This is the rigid body of a passive left-hand exoskeleton. It fixes wrist and thumb and carries the cords that open four fingers. Datum: wrist centre, X to the elbow, Y to the thumb, Z out of the back.

- Arm: 59 x 45 mm at the wrist, 66 x 58 at X 67. Knuckles at X -81 to -94. Leave 2 mm for padding.
- Thumb: from (-20, 18, -5) through (-49, 47, -18), both radius 13, to (-90, 70, -30), radius 9.
- Cords: 1 mm thick, 6.3 N each, led over the fingers at Y 40, 12, -13 and -32, ahead of the knuckles.
- Two lace dials at X 28, 67° round from the back on either side. Base 26.8 across; toe toward the fingers, 7 wide, 2.6 long, 1.5 thick; M5 screw 21 behind the axis. Twist 0.3 N·m.
- Straps: 16 mm wide at X -1, 15 at X -66, 14 round the thumb. The ends of the one at X -66 lie on two hook pads, 14 wide and 1 thick, glued to the shell.

It must keep its shape at 45 °C. Fifty a year, each to measure.

Every shell fits one arm, so it is printed, in PLA, which softens at about 55 °C, not far above the 45 °C asked. It stands on its slanted rear rim, and only the bars' undersides need supports.

The wall is 4 mm, and 3 mm round the thumb. Ahead of the knuckles, two bars form a bridge. A 5.4 mm bead stiffens the front one and carries four guides, each 3 mm wide and 2.2 mm high. Their floors and roofs are rounded to 3 mm, so the cord never bends over an edge.

Behind the bridge, a window saves plastic. The rails beside it carry the bridge's bending, hence radii of 16 and 13 mm in the window's rear corners.

Each dial gets a flat seat, a hook over its toe and a 6 mm hole for a heat-set M5 insert. The toe's slot has 0.2 mm of play a side and stops the dial from turning: 0.3 N·m over 36 mm is 8 N.

Strap slots are 1.5 mm longer than their straps are wide, and rounded so as not to saw the tape.

Apart from the beaded front edge, the rims are drawn square, and left so they would chafe or cut the skin. I have them sanded round by hand at the fitting, to a radius of at least 1 mm, before the shell is worn; even the 3 mm wall has room for that on both its edges.

The model, in build123d:

```python
"""Shell. Plate and thumb trough, drawn in the hand's frame and then stood on the rear rim."""

import math
from build123d import *

WALL, TROUGH_WALL = 4, 3
# The rims are drawn square; they are sanded round by hand at the fitting, to a radius of 1 or more, before the shell is worn
SHELL_ROWS = [
    (-150, -44.5, 56.5, -30, 25, 6, -8, 2.8),
    (-121, -45.5, 56.5, -30, 27, 6, -8, 2.8),
    (-102, -49.5, 57, -30, 32, 6, -6, 2.9),
    (-82, -48.5, 57, -32, 30, 6, -6, 2.6),
    (-66, -47, 62, -36, 29, 6, -8, 2.4),
    (-49, -45, 71, -38, 30, 5, -11, 2.3),
    (-34, -43, 66, -37, 30.5, 3, -10, 2.2),
    (-19, -41, 53.5, -34, 31.5, 2, -7, 2.1),
    (-4, -39, 39, -31, 32, 0, -1, 2),
    (8, -39, 38.5, -32, 33, 0, 0, 2),
    (20, -41, 40.5, -32.5, 34.5, 0, 0, 2),
    (116, -57, 56, -38, 46.5, 0, 0, 2),
]
TROUGH_ROWS = [((-32, 38, -12), 15), ((-50, 54, -14), 17.5), ((-74, 68, -21), 15), ((-96, 71.2, -33), 12.3)]  # centre, radius
TROUGH_ARCS = [(50, 185), (50, 211), (50, 230), (50, 240)]  # from, to, in degrees round the thumb
FRONT_EDGE = [(-129, 64), (-134, 54), (-138, 36), (-140.5, 12), (-138, -4), (-132, -18), (-123, -32), (-113, -44), (-102, -54)]
SLOT = [(-121.5, 47.5, 3.5), (-119.5, 5, 200), (-116.5, -20, 25), (-102, -39, 1.8), (-108.5, -17, 50), (-112, 8, 100), (-112, 47.5, 5)]
WINDOW = [(-97, 44, 9), (-98.5, 20, 150), (-93, -28, 4), (-56, -31, 16), (-57, 8, 100), (-65, 50, 13)]
REAR_X, REAR_SLANT = 73, 40.5  # the rear rim: x at the arm's axis, and its lean
REAR_RIM = Plane(Pos(REAR_X, 0, 0) * Rot(0, -90 - REAR_SLANT, 0))  # the shell is printed standing on it
WING_RIM = [(10, -12, 60), (60, -18, 60), (86, -27, 8), (87, -60, 0)]  # the ring behind it bears on the forearm's palm side
ULNAR_RIM = [(-155, -60, 0), (-155, 14, 0), (-108, 14, 12), (-88, -10, 30)]
RADIAL_RIM = [(-155, -60, 0), (-155, -3, 0), (-130, -3, 3), (-122, 5, 20), (-68, 4, 12), (-54, -24, 14), (-24, -20, 30), (-9, -12, 20)]
TROUGH_LEAN = 10
TROUGH_TIP = [(-3, -16), (-0.8, -9), (-0.4, -3), (-0.4, 3), (-0.8, 7), (-2, 9.5), (-5, 12), (-10, 16)]  # along the thumb, and across it
TROUGH_EDGE = [(-54, 45), (-58.5, 58), (-61.5, 66), (-68.5, 73), (-79, 75), (-90, 74.5), (-97, 76), (-101, 81), (-102, 95)]
LIP_D, LIP_END_D, LIP_SUNK = 5.4, 5.6, 1.9
GUIDES = {"index": (-130.5, 40.5, -2), "middle": (-134, 12, -10), "ring": (-127.5, -13, 5), "little": (-116, -32.5, -8)}
GUIDE_W, GUIDE_THROAT, GUIDE_DIP, GUIDE_R, GUIDE_HOLLOW, GUIDE_SUNK = 3, 2.2, 60, 3, 2, 2.9
DIAL_X, DIAL_ANGLE, SEAT_RISE, SEAT_W, PLAY = 28, 67, 1, 13, 0.2
HOOK_L, HOOK_W, HOOK_T = 4.8, 11, 1.8
SCREW_X = 21
INSERT_D = 6
SEAT_T = SEAT_RISE + WALL
BASE_D = 26.8
TOE_L, TOE_W, TOE_T = 2.6, 7, 1.5
STRAP_T, PAD_T, PAD_W = 1.5, 1, 14
STRAP_W = {"wrist": 16, "palm": 15, "thumb": 14}
STRAP_PLACES = {"wrist": Pos(-1, 0, 0), "palm": Pos(-66, 0, 0) * Rot(0, 0, 5), "thumb": Pos(-86, 70.5, -26.5) * Rot(0, -31, -6)}
STRAP_PATHS = {  # the tape's middle, corner by corner with radii
    # sewn to a loop round the bar under its slot; it stays under the laces, and opens on the little finger's side
    "wrist": [(-33, 18.6, 0), (-40.1, 8.5, 27), (-40.1, -3.5, 2.5), (-34.2, -3, 2.5), (-31.5, -10.6, 2.5), (-37.3, -13.3, 2.5), (-41.7, -2.5, 10),
              (-41.7, 9, 28.6), (-32.5, 22.1, 15), (-16, 31.5, 32), (1, 34.3, 40), (22, 29.3, 40), (38, 15.3, 30), (43.5, -1, 22), (39.5, -14.5, 4),
              (0, -20.3, 40), (-38.3, -15, 4.5), (-43.3, -2.8, 11.6), (-43.3, 4.5, 30), (-42.4, 9, 0)],
    # woven through two slots and laid on its pad for good; it opens on the thumb's side
    "palm": [(-11, 30, 0), (-45.5, 22, 23), (-49.3, 4.3, 2.5), (-41.8, 4, 2.5), (-41.8, -3.7, 2.5), (-47.5, -4, 2.5), (-46, -11.5, 3), (-12, -15.3, 150),
             (30, -15, 25), (41, -9, 18), (47.5, -5, 15), (64.7, -4, 3), (62.5, 18, 32.5), (39.5, 28.2, 25), (30, 29, 0)],
    # woven through two slots in the trough; it closes on itself under the thumb
    "thumb": [(-11.8, -7.5, 0), (-8.3, -14.2, 7), (6.5, -15.3, 7), (12.2, -9.5, 2.5), (9.3, -5.5, 2.5), (10.4, -0.5, 2.5), (15.2, 2.3, 2.5), (11.3, 10.7, 9),
              (2.5, 14, 3.5), (-10.3, 7, 13), (-15, -4.8, 10), (-9.3, -15.7, 8.6), (5, -16.8, 8), (12.5, -21, 0)],
}
STRAP_SLOTS = {  # the middle of the wall in the strap's plane, and the slot's lean
    "wrist": [(-37, -3.3, 6)],
    "palm": [(-44.5, 4.2, -3), (-44.5, -3.8, 3)],
    "thumb": [(10.7, -7.4, -35), (12.5, 0.8, 10)],
}
SLOT_W, SLOT_SPARE, SLOT_EDGE_R = 3, 1.5, 2.6
HOOK_PADS = {"radial": (12, 6), "ulnar": (1, 3)}  # the corner of the palm strap that lies on it, and the depth of its bed
SIDES = {"radial": 1, "ulnar": -1}
FINGERS = {
    "index": ((-89, 32, 4.5), (-8, -2), (42, 26, 22), (10.5, 9.5, 9.3, 7.4)),
    "middle": ((-94, 10, 8), (-3, 7), (49, 30, 25), (10.5, 9.7, 9.3, 7.7)),
    "ring": ((-89, -10.5, 7), (3, 9), (46, 29, 25), (9.8, 8.8, 8.5, 6.8)),
    "little": ((-81, -28.5, 4), (6, 9), (36, 22, 18), (9, 8.4, 8.2, 6.8)),
}


def between(rows, x):
    """The row at x, on smooth curves through the given rows."""
    k = max(0, min(sum(r[0] <= x for r in rows) - 1, len(rows) - 2))
    rate = lambda i: [(b - a) / (rows[i + 1][0] - rows[i][0]) for a, b in zip(rows[i], rows[i + 1])]
    slope = lambda i: [2 * p * q / (p + q) if p * q > 0 else 0 for p, q in zip(rate(max(i - 1, 0)), rate(min(i, len(rows) - 2)))]
    h = rows[k + 1][0] - rows[k][0]
    t = (x - rows[k][0]) / h
    return [(1 + 2 * t) * (1 - t) ** 2 * a + t * (1 - t) ** 2 * h * p + t * t * (3 - 2 * t) * b + t * t * (t - 1) * h * q
            for a, b, p, q in zip(rows[k], rows[k + 1], slope(k), slope(k + 1))]


def on_rows(rows, x, angle):
    _, y0, y1, z0, z1, crown, side, n = between(rows, x)
    s, c = math.sin(math.radians(angle)), math.cos(math.radians(angle))
    k, mid = (abs(s) ** n + abs(c) ** n) ** (-1 / n), side * (1 + s) / 2
    return Vector(x, crown + k * s * (y1 - crown if s > 0 else crown - y0), mid + k * c * (z1 - mid if c > 0 else mid - z0))


def outward(x, angle, rows=SHELL_ROWS):
    along = on_rows(rows, x + 0.5, angle) - on_rows(rows, x - 0.5, angle)
    return along.cross(on_rows(rows, x, angle + 1) - on_rows(rows, x, angle - 1)).normalized()


def spot(x, angle, inset=0, rows=SHELL_ROWS):
    """The point at x, so many degrees round from the back toward the thumb, and inset under the outer face."""
    n = outward(x, angle, rows)
    return on_rows(rows, x, angle) - Vector(0, n.Y, n.Z) * (inset / (1 - n.X ** 2))


def steps(a, b, count):
    return [a + (b - a) * k / count for k in range(count + 1)]


def first_where(passed, low, high):
    for _ in range(24):
        low, high = (low, (low + high) / 2) if passed((low + high) / 2) else ((low + high) / 2, high)
    return low


def body(rows, xs, inset=0):
    ribs = [Edge.make_spline([spot(x, a, inset, rows) for a in range(-180, 180, 15)], periodic=True, parameters=list(range(25))) for x in xs]
    return Solid.make_loft([Wire([rib]) for rib in ribs])


def stations(rows):
    """Planes square to the curve through the rows' centres."""
    path = Edge.make_spline([Vector(centre) for centre, _ in rows])
    ways = [path.tangent_at(path.param_at_point(centre)) for centre, _ in rows]
    return [Plane(centre, x_dir=Vector(0, 0, 1).cross(way), z_dir=way) for (centre, _), way in zip(rows, ways)]


def tube(rows, inset=0):
    return Solid.make_loft([Wire.make_circle(r - inset, at) for at, (_, r) in zip(stations(rows), rows)])


def prism(plane, corners, length):
    with BuildPart() as cutter:
        with BuildSketch(plane) as outline:
            Polygon(*[c[:2] for c in corners], align=None)
            for u, v, radius in corners:
                if radius:
                    fillet(outline.vertices().sort_by_distance((u, v, 0))[0], radius)
        extrude(amount=length, dir=plane.z_dir)
    return cutter.part


def swept_edge(plane, curve, far_x, length):
    """All that lies between a curve and far_x."""
    with BuildPart() as cutter:
        with BuildSketch(plane):
            with BuildLine():
                Spline(*curve)
                Polyline(curve[-1], (far_x, curve[-1][1]), (far_x, curve[0][1]), curve[0])
            make_face()
        extrude(amount=length, dir=plane.z_dir)
    return cutter.part


def trimmed(face, *cutters):
    for cutter in cutters:
        face = Compound([face]).cut(cutter).faces().sort_by(SortBy.AREA)[-1]
    return face


def behind_rim(proud):
    return Pos(proud, 0, 0) * REAR_RIM.location * Solid.make_box(200, 200, 100, Plane((-100, -100, -100)))


def angle_at(x, y):
    """How far round from the back the shell's face lies over (x, y)."""
    return first_where(lambda angle: on_rows(SHELL_ROWS, x, angle).Y > y, -90, 90)


def over(x, y, height=0):
    """The point that stands so high over the shell's back at (x, y)."""
    angle = angle_at(x, y)
    return spot(x, angle) + outward(x, angle) * height


def guide(finger):
    """The plane where a guide's floor leaves the back of the bar; X points to the finger and Z out of the shell."""
    x, y, heading = GUIDES[finger]
    n, ahead = outward(x, angle_at(x, y)), Vector(polar(1, 180 - heading))
    return Plane(over(x, y), x_dir=ahead - n * ahead.dot(n), z_dir=n)


def past_floor(distance):
    """The point so far from the axis of a guide's floor, toward its roof."""
    z, x = polar(distance, GUIDE_DIP)
    return Vector(x, 0, z - GUIDE_SUNK)


def guide_way():
    """The room that a guide leaves for its cord."""
    roof, reach = past_floor(2 * GUIDE_R + GUIDE_THROAT) - Vector(GUIDE_R, 0, GUIDE_R), 2 * LIP_D
    corners = [(0, WALL, 0), (roof.X, WALL, 0), (roof.X, roof.Z, GUIDE_R), (roof.X + reach, roof.Z, 0), (roof.X + reach, -2 * WALL, 0), (0, -2 * WALL, 0)]
    with BuildPart() as room:
        add(prism(Plane.XZ.offset(-GUIDE_W / 2), corners, GUIDE_W))
        with BuildSketch(Plane.XY.offset(-GUIDE_SUNK)):
            Rectangle(GUIDE_R + GUIDE_HOLLOW, GUIDE_W + 2 * PLAY, align=(Align.MIN, Align.CENTER))
            with Locations((GUIDE_R + GUIDE_HOLLOW, 0)):
                Circle(GUIDE_HOLLOW, mode=Mode.SUBTRACT)
        revolve(axis=Axis((0, 0, -GUIDE_SUNK), (0, 1, 0)), mode=Mode.SUBTRACT)
    return room.part


def dial_seat(side):
    """Z is the dial's axis and X points to its screw; side 1 is the thumb's."""
    angle = side * DIAL_ANGLE
    n = outward(DIAL_X, angle)
    return Plane(spot(DIAL_X, angle) + n * SEAT_RISE, x_dir=spot(DIAL_X + 1, angle) - spot(DIAL_X - 1, angle), z_dir=n)


SHELL_XS = steps(SHELL_ROWS[0][0], SHELL_ROWS[-1][0], 32)


def polar(radius, angle):
    return radius * math.cos(math.radians(angle)), radius * math.sin(math.radians(angle))


def tape_bends(path):
    """For each corner of a tape: the angle that it turns, left positive, and its middle radius."""
    headings = [math.degrees(math.atan2(b[1] - a[1], b[0] - a[0])) for a, b in zip(path, path[1:])]
    return [((b - a + 180) % 360 - 180, corner[2]) for a, b, corner in zip(headings, headings[1:], path[1:])]


def tape_flats(path):
    """The straight lengths between a tape's bends."""
    taken = [0, *(radius * math.tan(math.radians(abs(turn) / 2)) for turn, radius in tape_bends(path)), 0]
    return [math.dist(a[:2], b[:2]) - p - q for a, b, p, q in zip(path, path[1:], taken, taken[1:])]


def band(plane, start, way, flats, bends, faces, width):
    """Straights and bends from a start, with two faces that lie so far to their left."""
    with BuildPart() as strip:
        with BuildSketch(plane):
            with BuildLine():
                ends = []
                for left in faces:
                    first = run = PolarLine(start + way.rotate(Axis.Z, 90) * left, flats[0], direction=way)
                    for (turn, radius), flat in zip(bends, flats[1:]):
                        bend = JernArc(run @ 1, run % 1, radius - left * math.copysign(1, turn), turn)
                        run = PolarLine(bend @ 1, flat, direction=bend % 1)
                    ends.append((first @ 0, run @ 1))
                for pair in zip(*ends):
                    Line(*pair)
            make_face()
        extrude(amount=width / 2, both=True)
    return strip.part


def tape(path, faces, width):
    """A band along a path of corners."""
    start, second = (Vector(corner[:2]) for corner in path[:2])
    return band(Plane.YZ, start, (second - start).normalized(), tape_flats(path), tape_bends(path), faces, width)


def under_palm_strap(side, depth, thickness):
    """A layer under the bend of the palm strap that lies on a hook pad."""
    k = HOOK_PADS[side][0]
    path = STRAP_PATHS["palm"][k - 1:k + 2]
    ends = [Vector(end[:2]) + (Vector(path[1][:2]) - Vector(end[:2])).normalized() * (flat - PLAY) for end, flat in zip(path[::2], tape_flats(path))]
    return tape([(ends[0].X, ends[0].Y, 0), path[1], (ends[1].X, ends[1].Y, 0)], (STRAP_T / 2 + depth + thickness, STRAP_T / 2 + depth), PAD_W)


def strap_slot(strap, y, z, lean):
    """The room that a slot leaves for its strap; it widens toward both faces of the wall."""
    length, reach, waist = STRAP_W[strap] + SLOT_SPARE, WALL - 0.5, SLOT_W / 2 - SLOT_EDGE_R * (math.sqrt(2) - 1)
    corners = [(way * u, way * (waist + abs(u)), 0 if u else SLOT_EDGE_R) for way in (1, -1) for u in (reach, 0, -reach)]
    return STRAP_PLACES[strap] * Pos(-length / 2, y, z) * Rot(lean, 0, 0) * prism(Plane.YZ, corners, length)


def plate_face():
    back = Plane.XY.offset(8)
    return trimmed(
        body(SHELL_ROWS, SHELL_XS).faces().sort_by(SortBy.AREA)[-1],
        swept_edge(Plane.XY.offset(-50), FRONT_EDGE, -160, 100),
        behind_rim(WALL + 1),
        prism(Plane.XZ, ULNAR_RIM + WING_RIM, 70),
        prism(Plane.XZ.offset(-90), RADIAL_RIM + WING_RIM, 90),
        prism(back, SLOT, 40),
        prism(back, WINDOW, 40),
        tube(TROUGH_ROWS, TROUGH_WALL - 0.5))


def trough_face():
    tip = stations(TROUGH_ROWS)[-1]
    arcs = [Wire([Edge.make_circle(r, at, *arc)]) for at, (_, r), arc in zip(stations(TROUGH_ROWS), TROUGH_ROWS, TROUGH_ARCS)]
    return trimmed(
        Shell.make_loft(arcs).face(),
        swept_edge(Plane.XY.rotated((-TROUGH_LEAN, 0, 0)).offset(-25), TROUGH_EDGE, -130, 80),
        swept_edge(Plane(tip.origin, x_dir=tip.z_dir, z_dir=tip.x_dir).offset(-20), TROUGH_TIP, 10, 40),
        body(SHELL_ROWS, SHELL_XS[8:19], WALL - 0.5))


plate, trough, cord_way = plate_face(), trough_face(), guide_way()
beds = [STRAP_PLACES["palm"] * under_palm_strap(side, PAD_T, depth) for side, (_, depth) in HOOK_PADS.items()]
slots = [strap_slot(strap, *slot) for strap in STRAP_SLOTS for slot in STRAP_SLOTS[strap]]
front = plate.edges().sort_by(Axis.X)[0]
lip = [Plane(front @ t - plate.normal_at(front @ t) * LIP_SUNK, x_dir=plate.normal_at(front @ t), z_dir=front % t) for t in steps(0.01, 0.99, 14)]
with BuildPart() as shell:
    # neither wall stands into the other's room at the thumb's root
    add(thicken(plate, -WALL, mode=Mode.PRIVATE) - tube(TROUGH_ROWS, TROUGH_WALL - PLAY))
    add(thicken(trough, -TROUGH_WALL, mode=Mode.PRIVATE) - body(SHELL_ROWS, SHELL_XS[8:19], WALL - 2 * PLAY))
    # the lip that stiffens the front bar and carries the guides, with a ball at each end to blunt the corner
    for section in lip:
        with BuildSketch(section):
            Circle(LIP_D / 2)
    loft()
    with Locations(lip[0], lip[-1]):
        Sphere(LIP_END_D / 2)
    with Locations(*[guide(finger) for finger in FINGERS]):
        add(cord_way, mode=Mode.SUBTRACT)
    # beds on which the hook pads lie parallel to the palm strap
    add(beds)
    # the straps' slots, with rounded edges
    add(slots, mode=Mode.SUBTRACT)
    # flat seats for the dials
    for side in SIDES.values():
        seat, nose = dial_seat(side), BASE_D / 2 + PLAY
        with BuildSketch(seat):
            with Locations(((SCREW_X - nose) / 2, 0)):
                SlotCenterToCenter(SCREW_X + nose, SEAT_W)
        extrude(amount=1 - SEAT_T)
        # the hook that holds the toe down and keeps the dial from turning, and the hole for the insert
        with BuildSketch(seat):
            with Locations((-nose, 0)):
                RectangleRounded(HOOK_L, HOOK_W, 1, align=(Align.MAX, Align.CENTER))
        extrude(amount=TOE_T + PLAY + HOOK_T)
        with BuildSketch(seat):
            with Locations((-nose, 0)):
                Rectangle(2 * TOE_L, TOE_W + 2 * PLAY)
        extrude(amount=TOE_T + PLAY, mode=Mode.SUBTRACT)
        with Locations(seat * Pos(SCREW_X, 0, 0)):
            Hole(INSERT_D / 2, SEAT_T + 1)
with BuildPart() as standing:
    add(REAR_RIM.location.inverse() * shell.part)
    Box(200, 200, 50, align=(Align.CENTER, Align.CENTER, Align.MAX), mode=Mode.SUBTRACT)

result = standing.part
```
